Above a ladle of molten metal, a small servo motor and its gears stand on a machined plate and need a splash cover. This part closes the cover's far and rear sides.

- The plate is 162 × 176.5 and 25 thick. Its far edge, 162 long, has two M5 threads, 35 and 117 from its front end and 7 below the top face.
- Motor and gears rise 222 above the plate.
- The near and front sides are one sheet piece, 1.5 thick. It meets this part at two opposite corners and is joined to it for good. The leads of motor and sensors come in through a conduit gland in its near side.
- A lid of 166 × 180 closes the top.
- A moving rod passes 108 from the plate's centre line on the far side.
- The whole cover must lift off for service. 20 a year.

Two sides at right angles are one strip with one bend, so I cut it from 1.5 mm DC01 and fold it once, with an inside radius of 2. DC01 bends cleanly and takes the corner welds.

The legs are 166 and 178.5 outside, to suit the lid. The far leg then stands 90 from the centre line, 18 clear of the rod. The height is 242.5: the lower edge laps 14 over the plate, and the top passes the motor by about 6.

Two 5.5 holes, 7 above the lower edge, meet the M5 threads. They are the cover's only fixing to the plate, so two screws free it from there. The leads that come in through the near side must be unplugged before it lifts clear. Since it comes off by hand, the rim is broken by 0.3 on both skins.

The part in build123d (millimetres):

```python
"""Far box wall, drawn half a turn round: the far leg faces -Y and the rear leg -X, so the plate's front end is toward +X.
The origin is on the plate's centre line, midway along the plate, at the height of the wall's lower edge."""

from collections import Counter, namedtuple
from math import atan2, cos, degrees, radians, sin
from build123d import *

def polar(r, angle, at=(0, 0)):
    return (at[0] + r * cos(radians(angle)), at[1] + r * sin(radians(angle)))


def heading(a, b):
    return degrees(atan2(b[1] - a[1], b[0] - a[0]))


CLEAR = {3: 3.4, 4: 4.5, 5: 5.5, 6: 6.6, 8: 9, 10: 11, 12: 13.5, 16: 17.5, 20: 22}
SHEET_BREAK = 0.3
BOX_X = (-177, -11)
BOX_W = 180
BOX_Z = (270, 514)
BOX_T = 1.5
BOX_SCREW_X = [-140, -58]
BOX_SCREW_Z = 277


def outline(*corners, on=Plane.XY):
    """A polygon; a third number rounds that corner."""
    with BuildSketch(on) as sketch:
        Polygon(*[c[:2] for c in corners], align=None)
        for x, y, r in [c for c in corners if len(c) > 2]:
            fillet(sketch.vertices().sort_by_distance((x, y, 0))[0], r)
    return sketch.sketch


Fold = namedtuple("Fold", "points t radius")


def folded(fold):
    """The section of a bent sheet, about its middle line."""
    ways = [heading(a, b) for a, b in zip(fold.points, fold.points[1:])]
    sides = {1: [], -1: []}
    for point, before, after in zip(fold.points, ways[:1] + ways, ways + ways[-1:]):
        turn = (after - before + 180) % 360 - 180
        for hand, corners in sides.items():
            corner = polar(hand * fold.t / 2 / cos(radians(turn / 2)), before + turn / 2 + 90, point)
            corners.append((*corner, fold.radius + fold.t * (turn * hand < 0)) if turn else corner)
    return outline(*sides[-1], *reversed(sides[1]))


def facing(at, way):
    """A place whose z points out of the face, along way."""
    return Plane(origin=at, z_dir=way).location


def holes(places, d, depth=None):
    with Locations(*places):
        Hole(d / 2, depth)


def is_cut(face, t):
    """A face that runs across a sheet's thickness."""
    return any(abs(edge.length - t) < 0.001 for edge in face.edges())


def sheet_rim(part, t):
    """The cut edges round a bent sheet, on both of its skins."""
    borders = Counter(edge for face in part.faces() if not is_cut(face, t) for edge in face.outer_wire().edges())
    return [edge for edge, count in borders.items() if count == 1]


BOX_HALF = ((BOX_X[1] - BOX_X[0] - BOX_T) / 2, (BOX_W - BOX_T) / 2)
BOX_FOLD = Fold([(-BOX_HALF[0], BOX_HALF[1] - BOX_T / 2), (-BOX_HALF[0], -BOX_HALF[1]), (BOX_HALF[0] + BOX_T / 2, -BOX_HALF[1])], BOX_T, 2)
BOX_MIDDLE, BOX_H = sum(BOX_X) / 2, BOX_Z[1] - BOX_Z[0] - BOX_T


def box_wall(places, d):
    with BuildPart() as part:
        extrude(folded(BOX_FOLD), BOX_H)
        holes([facing((x, -BOX_W / 2, z - BOX_Z[0]), (0, -1, 0)) for x, z in places], d, BOX_T)
    return part.part


def far_box_blank():
    return box_wall([(BOX_MIDDLE - x, BOX_SCREW_Z) for x in BOX_SCREW_X], CLEAR[5])


blank = far_box_blank()
t = BOX_T

with BuildPart() as part:
    add(blank)
    chamfer(sheet_rim(part, t), SHEET_BREAK)

result = part.part
```
